One gear shaft in our window actuator has to link two levels, because other parts fill the space between them. Design its pinion, taking the lower face of its output mesh as height 0.

At 0 to 4 mm it drives a 39-tooth wheel, module 0.8, 20 degrees, profile shift -0.4, at a centre distance of 20.8 mm and a ratio of 3 to 1. At 19.8 to 23.8 mm it carries its own driving wheel, which has a hexagonal hole 7.68 mm across flats and is put on last, from above. Between them, at 9.3 to 15.3 mm, another wheel reaches within 8.2 mm of the axis. The shaft turns on a fixed 4 mm axle, in bushes 5.5 mm in outside diameter and 4 mm long, between thrust faces at -0.25 and 24.05 mm.

The tooth force is up to 170 N, reversing, in grease. Make 20,000 a year.

The two levels are joined in one piece of 16MnCr5, 23.8 mm long, so no joint between them has to carry torque. It is turned, its hexagon is milled, and the teeth are hobbed and case-hardened.

There are 13 teeth at the lower end, 5 mm wide against a 4 mm wheel. Their lower faces are level, so end play can uncover 0.5 mm there, and at least 3.5 mm stay in mesh. A shift of +0.4 prevents undercut and keeps the 20.8 mm centre distance. With a form factor of 0.3 the root stress is at most 170 / (3.5 x 0.8 x 0.3) = 200 MPa.

Above the teeth runs a 9 mm neck. It lies just under the 9.04 mm root circle, so the hob can run out over it, and it clears the neighbouring wheel by 3.7 mm.

The top 4 mm are a hexagon 7.6 mm across flats, its corners turned off as a lead for the wheel that comes on last. A ground 5.5 mm bore goes right through and takes a bush at each end.

CAD program (CadQuery, mm):

```python
"""Second pinion."""

import math
import cadquery as cq

PINION_TEETH = 13
SHIFT = 0.4
BACKLASH = 0.08
FINE = 0.8
SEAT_HEX = 7.6
NECK_D = 9
WHEEL_T = 4
BORE_LEAD, HEX_LEAD = 0.3, 30  # chamfers: millimetres, degrees
BUSH_D = 5.5
LOW_Z = 5.2
HIGH_Z = 29
SECOND_PINION = (FINE, 5, HIGH_Z - LOW_Z, WHEEL_T)


def lean(height, draft):
    return abs(height) * math.tan(math.radians(draft))


def tip_d(module, teeth, shift):
    return module * (teeth + 2 + 2 * shift)


def gear_outline(module, teeth, shift=0.0, backlash=BACKLASH):
    """Involute teeth of 20 degrees, one of them on +x."""
    pressure, pitch_r, tip = math.radians(20), module * teeth / 2, tip_d(module, teeth, shift) / 2
    base, root = pitch_r * math.cos(pressure), tip - 2.25 * module

    def involute(r):
        a = math.acos(min(base / r, 1))
        return math.tan(a) - a

    def point(r, a):
        return (r * math.cos(a), r * math.sin(a))

    half = (module * (math.pi / 2 + 2 * shift * math.tan(pressure)) - backlash) / (2 * pitch_r) + involute(pitch_r)
    flank = [(r, half - involute(r)) for r in (root + (tip - root) * k / 5 for k in range(6))]
    step = 2 * math.pi / teeth
    outline = cq.Workplane("XY").moveTo(*point(root, -flank[0][1]))
    for middle in (k * step for k in range(teeth)):
        rise, fall = [[point(r, middle + side * a) for r, a in flank] for side in (-1, 1)]
        outline = (
            outline.spline(rise[1:], includeCurrent=True)
            .threePointArc(point(tip, middle), fall[-1])
            .spline(fall[-2::-1], includeCurrent=True)
            .threePointArc(point(root, middle + step / 2), point(root, middle + step - flank[0][1]))
        )
    return outline.close()


def hex_seat(across, z0, z1):
    """A hexagon whose corners are turned off at z1, so that it finds its wheel."""
    ring = (
        cq.Workplane("XZ")
        .polyline([(across / 2 - 0.1, z1), (across / 2 + 1, z1), (across / 2 + 1, z1 - lean(1.1, HEX_LEAD))])
        .close()
        .revolve(360, (0, 0, 0), (0, 1, 0))
    )
    return (
        cq.Workplane("XY", origin=(0, 0, z0))
        .polygon(6, across / math.cos(math.pi / 6))
        .extrude(z1 - z0)
        .cut(ring)
    )


def pinion(module, face, length, seat):
    piece = gear_outline(module, PINION_TEETH, SHIFT).extrude(face)
    if length - seat > face + 0.1:
        neck = cq.Workplane("XY", origin=(0, 0, face)).circle(NECK_D / 2).extrude(length - seat - face)
        piece = piece.union(neck)
    return (
        piece.union(hex_seat(SEAT_HEX, length - seat, length))
        .faces("<Z")
        .workplane(origin=(0, 0, 0))
        .hole(BUSH_D)
        .edges(cq.selectors.RadiusNthSelector(0))
        .chamfer(BORE_LEAD)
    )


result = pinion(*SECOND_PINION)
```
